When a 240 V switch opens, an arc is drawn at the end of each moving blade, and this part has to draw it in and cool it; there are 12,000 to make a year. The blade is 2.5 thick and 10 deep, reaches 48 mm from its axis, and swings down up to 35° from level into a moulded trough whose floor is 37 mm below the axis. One 3 mm rivet fixes the part to the floor 37 mm out from the axis, between two low ribs 12.2 apart, and the trough's end wall is 61 mm out. With the switch closed, the blade's lower edge is 5 mm below the axis and must stay well clear.

Steel attracts an arc magnetically and soaks up its heat, so the chute is a U of 1 mm DC01, stamped and folded on a multi-slide and nickel plated.

It is 12 mm wide and sits between the ribs, which stop it turning on its single rivet. Inside it is 10 mm wide, leaving 3.75 mm on each side of the blade. Its length of 26 mm spans from 24 to 50 mm out from the axis, past the blade's tip.

The walls are 26 mm high. Their tops lie 11 mm below the axis, so a closed blade keeps 6 mm above them, while an open one has its end deep inside the U. Six 3 mm holes in each wall let hot gas through to the outer faces. They stand at 7 mm pitch, which leaves 4 mm of steel between them.

CAD program (FreeCAD, mm):

```python
"""Arc chute.

The origin is the middle of the rivet hole, on the trough's floor: 37 mm out from the blade's axis and 37 mm below it.
X points outward along the blade, and Z up toward the axis.
"""

import FreeCAD as App
import Part
from FreeCAD import Vector

RIVET_HOLE = 3.1
CHUTE_L = 26
CHUTE_W = 12
CHUTE_H = 26
CHUTE_T = 1


def rounded_block(length, width, bottom, top, radius):
    """A block centred on the Z axis, with its two long bottom edges rounded."""
    block = Part.makeBox(length, width, top - bottom, Vector(-length / 2, -width / 2, bottom))
    edges = [e for e in block.Edges
             if abs(e.CenterOfMass.x) < 1e-6 and abs(e.CenterOfMass.z - bottom) < 1e-6]
    return block.makeFillet(radius, edges)


t = CHUTE_T
outside = rounded_block(CHUTE_L, CHUTE_W, 0, CHUTE_H, 2 * t)
inside = rounded_block(CHUTE_L + 2, CHUTE_W - 2 * t, t, CHUTE_H + 1, t)
chute = outside.cut(inside)

holes = [Part.makeCylinder(RIVET_HOLE / 2, t + 2, Vector(0, 0, -1))]
for x in (-7, 0, 7):
    for z in (-3.5, 3.5):
        holes.append(Part.makeCylinder(1.5, 2 * CHUTE_W, Vector(x, -CHUTE_W, CHUTE_H - 9 + z), Vector(0, 1, 0)))
chute = chute.cut(holes)

result = chute
Part.show(result)
```
